Housing between the motor cup and the circuit board of a spinning toy core, 500,000 a year. Datum: the axle's axis and the pod's lower edge (z = 0).

- Cup below: bore radius 13.6 mm, top at z = 1.5, with a 1 mm key at +y. Two 1.2 x 5 mm screws come up at x = ±9.3 through faces at z = 4.5, with 4 mm to bite.
- Motor: 8.5 mm, axis at y = 6.4, rear end at z = 7.5. Hold it in; it needs cooling air.
- Cell: 16 x 7 mm at y = -6.6, top at z = 9, with a 1.5 mm foam pad to squeeze.
- Board: 24.6 mm across, underside at z = 25.5, 0.8 mm thick, centre hole 3.8 mm, screws at x = ±9.8. The leads' sockets hang 1.55 mm under it. A charging plug pushes on it at 7.4 mm radius, -140°.
- Axle 1.5 mm. A washer at z = 26.7 brings 90 N down in a fall.
- Cover: radius 13.3 mm, edge at z = 27.3. A 3.3 mm light strip leaves at -y, z = 26.65.
- Five 0.6 mm leads with folded slack.

The fall load decides the middle of the part. A column round the axle stands on a wall across the neck and passes through the board's hole to z = 26.7, 0.4 mm above the board, so the washer never strikes the board. It is 3.4 mm across at the top.

Below is a skirt of 13.5 mm radius that enters the cup, with a notch for the key. Three stepped jaws, at the motor's ±x and +y sides, hold its rear with 0.1 mm of play against sideways knocks and the outward pull of the spin, and stop it 0.2 mm behind its end. Toward the axle there is no jaw, and only the motor's seat in the cup holds it upright. The shoulder and a rib across the neck's mouth, both at z = 10.05, squeeze the pad from 1.5 to 1.05 mm.

The neck is hollow, 9.9 x 20.7 mm, and stores the folded leads. Above it a tray holds the board on two screw bosses and three rests at its edge, one of them in line with the charging socket.

It is moulded in PP. The waist and the air vents cannot be drawn along the axis, so two side cores form the outside, and the neck's flanks are crowned to release them.

The model, in build123d:

```python
"""Pod."""

from math import radians, tan
from build123d import *

DRAFT, FINE_DRAFT = 1, 0.6
SLOPE, FINE_SLOPE = tan(radians(DRAFT)), tan(radians(FINE_DRAFT))
WALL, FLOOR = 0.75, 1  # of the core's mouldings
LEAD_IN = 0.3
STANDING = (Align.CENTER, Align.CENTER, Align.MIN)
ROTOR_Z = 43
MOTOR_Z = 45
POD_Z = 57.5
BOARD_Z = 83
COVER_Z = 84.8
SCREW_LENGTH = 5
PILOT_D = 0.95
BOSS_D = 2.8
SCREW_FLOOR = 1
PILOT_DEPTH = SCREW_LENGTH - SCREW_FLOOR + 0.7
AXLE_D = 1.5
AXLE_SLIP_D = AXLE_D + 0.1
MODULE = 0.4
PINION_TEETH = 10
GEAR_TEETH = 22
MOTOR_Y = MODULE * (PINION_TEETH + GEAR_TEETH) / 2
KEY_PLAY = 0.1
CUP_HIGH = 16
POD_SCREW_X, TOWER_HIGH, POD_KEY_WIDE = 9.3, 19, 1
POD_R, POD_HIGH, POD_CORNER = 13.5, 11, 1.5
NECK_WIDE, NECK_DEEP, NECK_CORNER = 12.2, 23, 4
CEILING, POCKET_WIDE, POCKET_DEEP = 10.05, 9.9, 20.7  # the neck holds the leads' slack
TRAY_R, TRAY_Z, TRAY_CORNER, SEAM_GAP = 13.3, 80.6 - POD_Z, 1.2, 0.1
VENTS = [(9.6, 7.6, 1.8, 3.6, 0.85), (-6.8, 7.6, 1.5, 3, 0.3)]  # x, z, wide, high, corner
EDGE_VENT_X, EDGE_VENT_Z, EDGE_VENT_WIDE = 3.6, 6.9, 2
MOTOR_VENT_X, MOTOR_VENT_Z, MOTOR_VENT_WIDE, MOTOR_VENT_HIGH = 2.2, 4, 1.6, 3.6
JAW_REACH, JAW_LAP, JAW_PLAY, STOP_LAP = 8, 3, 0.1, 1
COLUMN_D, COLUMN_PROUD, CELL_STOP_Y, CELL_STOP_HIGH, BOARD_RESTS = 4, 0.4, -7.7, 3, 3
USB_ANGLE = -140
STRIP_WIDE = 3.3
MOTOR_D = 8.5
MOTOR_LENGTH = 20
BOARD_R = 12.3
BOARD_THICK = 0.8
BOARD_SCREW_X = 9.8
FPC_SLOT_Z = 0.35
BOARD_TOP = BOARD_Z + BOARD_THICK
COLUMN_TOP = BOARD_TOP + COLUMN_PROUD
STRIP_Z = BOARD_TOP + FPC_SLOT_Z


def pair(x):
    return Locations((x, 0), (-x, 0))


def drafted(d, z0, z1, slope=SLOPE):
    """A round post or core pin, d across at z0, that narrows by the draft toward z1."""
    way = 1 if z1 > z0 else -1
    plane = Plane(origin=(0, 0, z0), z_dir=(0, 0, way))
    return Solid.make_cone(d / 2, d / 2 - abs(z1 - z0) * slope, abs(z1 - z0), plane)


def bore(d, z0, z1, land=2.7):
    """A bore from its mouth at z0 to z1, with a lead-in. The last stretch is straight, the rest has draft."""
    way, deep = (1 if z1 > z0 else -1), abs(z1 - z0)
    r = d / 2 + max(deep - land - LEAD_IN, 0) * SLOPE
    knee = [(d / 2, z1 - way * land)] if 0 < land < deep - LEAD_IN - 0.1 else []
    return turned((0, z0), (r + 0.6 * LEAD_IN, z0), (r, z0 + way * LEAD_IN), *knee, (d / 2, z1), (0, z1))


def turned(*corners):
    """A body of revolution about z. A corner is (r, z) or (r, z, fillet radius)."""
    with BuildPart() as body:
        with BuildSketch(Plane.XZ) as section:
            Polygon(*[corner[:2] for corner in corners], align=None)
            for r, z, radius in (corner for corner in corners if len(corner) == 3):
                fillet(section.vertices().sort_by_distance((r, z))[0], radius)
        revolve()
    return body.part


def pod_room():
    """The hollow under the pod's shoulder."""
    return turned((0, 0), (POD_R - WALL, 0), (POD_R - WALL - FINE_SLOPE * CEILING, CEILING, POD_CORNER - WALL), (0, CEILING))


def tray_room():
    """The hollow in which the board lies."""
    top = COVER_Z - SEAM_GAP - POD_Z
    return turned((0, TRAY_Z + WALL), (TRAY_R - WALL - 0.05, TRAY_Z + WALL, TRAY_CORNER - WALL), (TRAY_R - WALL, top), (0, top))


def neck_room():
    """The hollow of the neck, from the shoulder's underside up into the tray."""
    with BuildPart() as pocket:
        for z in (CEILING, TRAY_Z + 1):
            grow = SLOPE * (z - CEILING)
            with BuildSketch(Plane.XY.offset(z)):
                RectangleRounded(POCKET_WIDE + 2 * grow, POCKET_DEEP + 2 * grow, NECK_CORNER - 1 + grow)
        loft(ruled=True)
    return pocket.part


def motor_jaws():
    # Three stepped ribs under the shoulder steady the motor's rear end on all sides but the axle's, and keep it in its seat
    end = MOTOR_Z + MOTOR_LENGTH - POD_Z
    with BuildPart() as jaws:
        with BuildSketch(Plane.XY.offset(CEILING)), Locations((0, MOTOR_Y)), PolarLocations(MOTOR_D / 2 - STOP_LAP, 3, angular_range=270):
            Rectangle(JAW_REACH - MOTOR_D / 2 + STOP_LAP, FLOOR + 0.1, align=(Align.MIN, Align.CENTER))
        extrude(amount=end - JAW_LAP - CEILING, taper=DRAFT)
        with Locations((0, MOTOR_Y)):
            add(bore(MOTOR_D + JAW_PLAY, end - JAW_LAP, end + 2 * JAW_PLAY, land=0), mode=Mode.SUBTRACT)
        Cylinder(POD_R - WALL / 2, CEILING, align=STANDING, mode=Mode.INTERSECT)
    return jaws.part


tray_top, board_seat, column_top = COVER_Z - SEAM_GAP - POD_Z, BOARD_Z - POD_Z, COLUMN_TOP - POD_Z
boss_end, pilot_end = ROTOR_Z + TOWER_HIGH - POD_Z, board_seat - PILOT_DEPTH + BOARD_THICK
with BuildPart() as pod:
    add(turned((0, 0), (POD_R - 0.15, 0), (POD_R, LEAD_IN), (POD_R, POD_HIGH - 0.2, POD_CORNER), (0, POD_HIGH + 0.3)))
    add(pod_room(), mode=Mode.SUBTRACT)
    # Air enters by these vents and leaves by those of the cup, drawn by the propeller under it
    for way in (1, -1):
        for x, z, wide, high, corner in VENTS:
            with BuildSketch(Plane.XZ), Locations((way * x, z)):
                RectangleRounded(wide, high, corner)
            extrude(amount=way * POD_R, mode=Mode.SUBTRACT)
        with Locations((way * EDGE_VENT_X, -way * POD_R, EDGE_VENT_Z)):
            Box(EDGE_VENT_WIDE, 2 * POD_R - NECK_DEEP, POD_HIGH, align=STANDING, mode=Mode.SUBTRACT)
    with BuildSketch(Plane.XZ):
        with Locations((0, MOTOR_VENT_Z)), pair(MOTOR_VENT_X):
            SlotOverall(MOTOR_VENT_HIGH, MOTOR_VENT_WIDE, rotation=90)
        # Notch for the cup's key
        half, deep = POD_KEY_WIDE / 2 + KEY_PLAY, ROTOR_Z + CUP_HIGH - POD_Z
        side = [(half + LEAD_IN, 0), (half, 2 * LEAD_IN), (half, deep)]
        Polygon(*side, *[(-x, z) for x, z in side[::-1]], align=None)
    extrude(amount=-POD_R, mode=Mode.SUBTRACT)
    # Neck, crowned on its flanks for the side cores
    for z in (CEILING + 0.3, TRAY_Z + 0.3):
        less = SLOPE * (TRAY_Z - z)
        x, y = NECK_WIDE / 2 - less, NECK_DEEP / 2 - less
        with BuildSketch(Plane.XY.offset(z)) as section:
            Polygon((x, 0), (x - 0.2, y), (0.2 - x, y), (-x, 0), (0.2 - x, -y), (x - 0.2, -y), align=None)
            fillet([v for v in section.vertices() if abs(v.Y) > 1], NECK_CORNER - less)
    loft(ruled=True)
    # Tray for the board, with a notch for the light strip
    add(turned((0, TRAY_Z - 0.4), (TRAY_R, TRAY_Z, TRAY_CORNER), (TRAY_R, tray_top), (0, tray_top)))
    add([tray_room(), neck_room()], mode=Mode.SUBTRACT)
    with Locations((0, -TRAY_R, STRIP_Z - POD_Z)):
        Box(STRIP_WIDE + 0.4, 3, 2, align=STANDING, mode=Mode.SUBTRACT)
    with pair(BOARD_SCREW_X):
        add(drafted(BOSS_D + 0.1, pilot_end - WALL, board_seat))
        add(bore(PILOT_D, board_seat, pilot_end, land=2), mode=Mode.SUBTRACT)
    # Rests bear the board's edge, one of them against the push of the charging plug
    with BuildSketch(Plane.XY.offset(board_seat)), PolarLocations(BOARD_R - 0.3, BOARD_RESTS, USB_ANGLE):
        Rectangle(1.7, FLOOR)
    extrude(amount=TRAY_Z + WALL - 0.2 - board_seat, taper=-2)
    # A wall across the neck bears the column round the axle. The column stands through the board and takes the washer's load in a fall
    for y, high in ((0, TRAY_Z - CEILING), (CELL_STOP_Y, CELL_STOP_HIGH)):
        with BuildSketch(Plane.XY.offset(CEILING)), Locations((0, y)):
            Rectangle(POCKET_WIDE + 0.9, FLOOR + 0.1)
        extrude(amount=high, taper=FINE_DRAFT)
    add(drafted(COLUMN_D, CEILING, column_top))
    add(bore(AXLE_SLIP_D, CEILING, column_top), mode=Mode.SUBTRACT)
    add(motor_jaws().solids())
    with pair(POD_SCREW_X):
        add(drafted(BOSS_D + 0.1, POD_HIGH - 0.4, boss_end))
        add(bore(PILOT_D, boss_end, boss_end + PILOT_DEPTH), mode=Mode.SUBTRACT)

result = pod.part
```
